At each step the heel of this prosthetic foot has to soften the strike. The part works between a stiff lever above and the foot's soft cast sole below. Distances are behind the ankle bolt, heights above the floor.

- Lever: its nearly flat underside rises from height 21 mm at the bolt to 44 mm at its end, 45.5 mm behind. It is 46 mm wide near the bolt and 34 mm at the end. From 11 to 30 mm behind, a channel 30 mm wide and 1.9 mm deep is sunk into it.
- Sole: at height 10 mm under the heel. The surrounding body is Shore A 45 elastomer, poured round this part later.
- Foot outline: 61 mm wide, ending 69 mm behind.
- An open recess for the bolt, 34 mm wide with a round end, reaches 24 mm behind. Keep a wall of body material beside it.
- Load at 40 mm behind: 600 N in a step, for 5 to 10 mm of total heel give; 1,500 N at peak. About one stroke a second.
- Make 3,000 a year.

Between the lever and the sole's underside there is 31.5 mm at the point of heel contact, so 7 mm of give means a 22% squeeze, which solid elastomer can take. I pour the wedge in polyurethane of Shore A 55, firmer than the body round it. It sets the heel's stiffness and leaves the rest of the foot soft. The estimate is 6 to 7 mm at 600 N, still to be tested.

Most of the top is a flat slope of 27° that matches the lever's underside, so it can be glued there before the body is poured. Where the lever's channel lies over the wedge's front, the gap is left free of glue for the body to fill. At heel contact the wedge is about 25 mm thick, with 6.5 mm of sole below it. It is 48 mm wide, which is wider than the lever and leaves about 6 mm of body on each side.

The front is hollowed round the bolt recess and leaves a 3 mm wall of body material. Rounded sides let the mould part at the widest line. The rear ends in an upright flat, about 24 mm wide and 16 mm high, without draft; the wedge is soft enough to be pulled off it.

CAD program (CadQuery, mm):

```python
"""Heel wedge. The keel is the lever above it, and the keel's chord is the plate that the wedge is glued to."""

import math
import cadquery as cq

BODY_DRAFT = 2
RECESS_X, RECESS_L, RECESS_W = -7, 62, 34  # in the sole, round the bolt's passage: the keel's belly rests there on its mould
WEDGE = ((10, 18), [  # length of the round ends; rows of x, outer side, inner side, underside, widest line, top, y of the top, its lean outside and inside
    (17, -24, 23, 17, 24, 42, 0, -0.4, -0.4),
    (30, -24, 24, 16.5, 26, 44, 0, -0.4, -0.4),
    (45, -23, 23, 17, 29, 45, 0, -0.2, -0.2),
    (64, -17, 17, 21.5, 32, 46, 0, 0, 0),
])
WEDGE_COVER = 3  # the body's wall between the wedge and the sole's recess
INLAY_SOLE_LEAN = -0.8
LINING_Z = 41
TAIL_X = 45.5
HEEL_PLATE, BELLY_Z = (TAIL_X, 44.3), 21  # the chord's rear end, and its underside at the bolt


def ease(t):
    t = min(max(t, 0), 1)
    return t * t * (3 - 2 * t)


def steps(start, end, count):
    return [start + (end - start) * k / count for k in range(count)]


def along(rows, x):
    """The sizes at x, on a smooth curve through the rows."""
    x = min(max(x, rows[0][0]), rows[-1][0])
    k = min(sum(row[0] <= x for row in rows), len(rows) - 1)
    before, a, b, after = rows[max(k - 2, 0)], rows[k - 1], rows[k], rows[min(k + 1, len(rows) - 1)]
    step = b[0] - a[0]
    t = (x - a[0]) / step
    sizes = []
    for i in range(1, len(a)):
        leaves, arrives = ((q[i] - p[i]) / (q[0] - p[0]) * step for p, q in ((before, b), (a, after)))
        sizes.append(a[i] + (b[i] - a[i]) * ease(t) + t * (1 - t) * (leaves * (1 - t) - arrives * t))
    return sizes


def round_end(distance, length):
    """The square of a section's scale, so far inside a round end of that length."""
    return 1 - max(1 - distance / length, 0) ** 2


def end_stations(tip, length, count, first=5):
    """Where the sections of a round end stand, at even angles from the first."""
    return [tip + length * (1 - math.cos(math.radians(angle))) for angle in steps(first, 90, count)]


def oval(y, outer, inner, peak, height, lean, size=1):
    """The square of an oval's height at y; negative beside it."""
    across = ((y - peak) / (inner - peak if y > peak else outer - peak)) ** 2
    return height**2 * (size - across) / (1 + lean * min(across / max(size, 1e-6), 1))


def inlay_height(inlay, x, y, side):
    """The squared height above (side 1) or below (-1) the widest line."""
    (nose, tail), rows = inlay
    outer, inner, under, widest, top, peak, *leans = along(rows, x)
    size = round_end(x - rows[0][0], nose) * round_end(rows[-1][0] - x, tail)
    return oval(y, outer, inner, peak, *((top - widest, leans[y > peak]) if side > 0 else (widest - under, INLAY_SOLE_LEAN)), size)


def section(inlay, x, count):
    """A closed spline in the upright plane at x."""
    ends = []
    for far in (-60, 60):
        near = 0
        for _ in range(30):
            y = (near + far) / 2
            near, far = (y, far) if inlay_height(inlay, x, y, 1) > 0 else (near, y)
        ends.append(near)
    level = along(inlay[1], x)[3]
    points = []
    for turn in steps(0, 2 * math.pi, count):
        y, side = (ends[0] + ends[1]) / 2 + (ends[1] - ends[0]) / 2 * math.sin(turn), 1 if math.cos(turn) < 0 else -1
        points.append(cq.Vector(x, y, level + side * math.sqrt(max(inlay_height(inlay, x, y, side), 0))))
    return cq.Wire.assembleEdges([cq.Edge.makeSpline(points, periodic=True, parameters=list(range(count + 1)))])


def inlay_loft(inlay):
    """The wedge before it is cut to the keel and the recess, from its rows."""
    (nose, tail), rows = inlay
    start, end = rows[0][0] + nose, rows[-1][0] - tail
    stations = [*end_stations(rows[0][0], nose, 3, 40), *steps(start, end, round((end - start) / 3.5)), end, *end_stations(rows[-1][0], -tail, 3, 40)[::-1]]
    return cq.Solid.makeLoft([section(inlay, x, 34) for x in stations])


# All that lies below the keel's belly, from the bolt to behind the heel
back = TAIL_X + 25
back_z = BELLY_Z + (HEEL_PLATE[1] - BELLY_Z) * back / TAIL_X
under_keel = (
    cq.Workplane("XZ")
    .polyline([(0, -20), (back, -20), (back, back_z), (0, BELLY_Z)])
    .close()
    .extrude(50, both=True)
)

# From the floor up into the keel's chord
sole_recess = (
    cq.Workplane("XY")
    .center(RECESS_X, 0)
    .slot2D(RECESS_L + 2 * WEDGE_COVER, RECESS_W + 2 * WEDGE_COVER)
    .extrude(LINING_Z, taper=BODY_DRAFT)
)

result = cq.Workplane(obj=inlay_loft(WEDGE)).intersect(under_keel).cut(sole_recess)
```
